Between the workshop and the dryer, the machined end of a rotor's drive stem and the bolt thread inside it need a guard that goes on and off by hand. The stem is 19.02 mm across and ends in a mouth 12.7 mm wide and 13 mm deep; an M8 bolt stands in the middle of the mouth, flush with the stem's end, and can slide back in the stem unless something holds it. The guard must not scratch the steel or shed dirt in a clean bag, and 150 a year are needed.

The bolt is already there, so the cap screws onto it: no clip, and no grip on the stem's fitted surface. Tightened by hand, it also draws the bolt against its seat, so the bolt can't slide about in transit.

White acetal is softer than the steel, cuts cleanly and shows dirt. For 150 pieces it is turned, tapped and parted from rod in one set-up.

A 12.4 × 12.5 mm spigot fills the mouth with 0.3 mm of play and stops 0.5 mm short of its floor, so the head seats on the stem's end face. The head is 5 mm high for the fingers and 18.4 mm across, slightly under the stem, so no edge stands out to catch the bag. Its outer edge has a 1.2 mm radius. The M8 thread runs right through.

The model, in FreeCAD:

```python
"""Stem cap. Screwed on the centre bolt by hand: guards the stem and the thread until the rotor is mounted."""

import FreeCAD as App
import Part
from FreeCAD import Vector

CAP_D, CAP_H, CAP_EDGE_R = 18.4, 5, 1.2
CAP_SPIGOT_D, CAP_SPIGOT_L = 12.4, 12.5
BOLT_D = 8

cap = Part.makeCylinder(CAP_D / 2, CAP_H)
cap = cap.makeFillet(CAP_EDGE_R, [e for e in cap.Edges if e.CenterOfMass.z > CAP_H - 0.01])
cap = cap.fuse(Part.makeCylinder(CAP_SPIGOT_D / 2, CAP_SPIGOT_L, Vector(0, 0, -CAP_SPIGOT_L)))
cap = cap.cut(Part.makeCylinder(BOLT_D / 2, CAP_SPIGOT_L + CAP_H + 2, Vector(0, 0, -CAP_SPIGOT_L - 1)))  # M8

result = cap.removeSplitter()
Part.show(result)
```
